Each landing leg of a 10.5 kg delivery aircraft is an upside-down T of two aluminium tubes, both 18 mm outside. Design the fitting that joins them. Datum: the point where their axes cross.

- The crossbar runs straight through. Its 3 mm pin hole is at the datum, level and square to the bar.
- The post stands square to the bar but leans 3.5° sideways from the vertical. Its end is cut square, 10 mm from the datum.
- The post's 3 mm pin hole is 26 mm up from the datum, parallel to the bar.
- The tubes are bonded as well as pinned.
- In a hard landing each end of the bar is pushed up with 390 N, 188 mm from the datum, or one end alone with 565 N.
- It meets wet ground, grit and knocks.
- Make 400 a year.

One end touching alone is the worst case: 565 × 188 gives 106 N m into the post. The fitting must carry all of it just below the post's end, where there is no tube inside.

A plain sleeve, 21.6 mm outside and 18.2 inside, would see about 215 MPa there, too much for A356. I therefore blend the upright sleeve along the bar. At the post's end it is about 27.6 mm long in that direction, and the stress falls to some 87 MPa. The peak lies higher, where the blend runs out before the post has taken over. If the post does so evenly along its 26 mm in the sleeve, the fitting still carries 69 N m some 19 mm up, at about 130 MPa. The casting must therefore be heat-treated to T6, which yields at about 165 MPa; as cast, A356 yields at only some 85 MPa.

Such a blend with thin walls suits investment casting. The bar's sleeve is 50 mm long and 22 mm across, and the post's reaches 36 mm up. Bores of 18.3 and 18.2 mm leave room for adhesive. Both are cast about 1 mm small and bored to size, since the casting alone holds only about ±0.2 mm and some posts would not go in.

The pin holes are drilled in a jig. The bar's hole is tilted by 3.5° to the fitting, so that it lies level. Paint protects the casting.

CAD program (CadQuery, mm):

```python
"""Leg tee."""

import cadquery as cq

PIN_D = 3
BOND = 0.1  # by which the bar's bore is wider than the post's
LEG_D = 18
FITTING_D = 22
POST_LEAN = 3.5
TEE_PIN = 26
TEE_LONG, BRANCH, BLEND, BLEND_H, FITTING_BORE = 50, 36, 10, 22, LEG_D + 0.2


def branch():
    """A fitting's side sleeve along z, blended along y into the tube that it leaves."""
    r = FITTING_D / 2 - 0.2
    sections = [
        cq.Wire.makeEllipse(
            r + 0.01 + BLEND * max(0, 1 - z / BLEND_H) ** 2,
            r,
            center=cq.Vector(0, 0, z),
            normal=cq.Vector(0, 0, 1),
            xDir=cq.Vector(0, 1, 0),
        )
        for z in range(0, BRANCH + 1, 4)
    ]
    return cq.Workplane(obj=cq.Solid.makeLoft(sections))


def tee_outside():
    """z along the post."""
    return (
        cq.Workplane("XZ")
        .circle(FITTING_D / 2)
        .extrude(TEE_LONG / 2, both=True)
        .edges("%CIRCLE")
        .chamfer(0.5)
        .union(branch())
    )


bar_bore = cq.Workplane("XZ").circle((FITTING_BORE + BOND) / 2).extrude(TEE_LONG, both=True)
post_bore = cq.Workplane("XY").circle(FITTING_BORE / 2).extrude(BRANCH)
post_pin = (
    cq.Workplane("XZ")
    .center(0, TEE_PIN)
    .circle((PIN_D + 0.1) / 2)
    .extrude(FITTING_D, both=True)
)
bar_pin = (
    cq.Workplane("YZ")
    .circle((PIN_D + 0.1) / 2)
    .extrude(FITTING_D, both=True)
    .rotate((0, 0, 0), (0, 1, 0), POST_LEAN)
)

result = tee_outside().cut(bar_bore).cut(post_bore).cut(post_pin).cut(bar_pin)
```
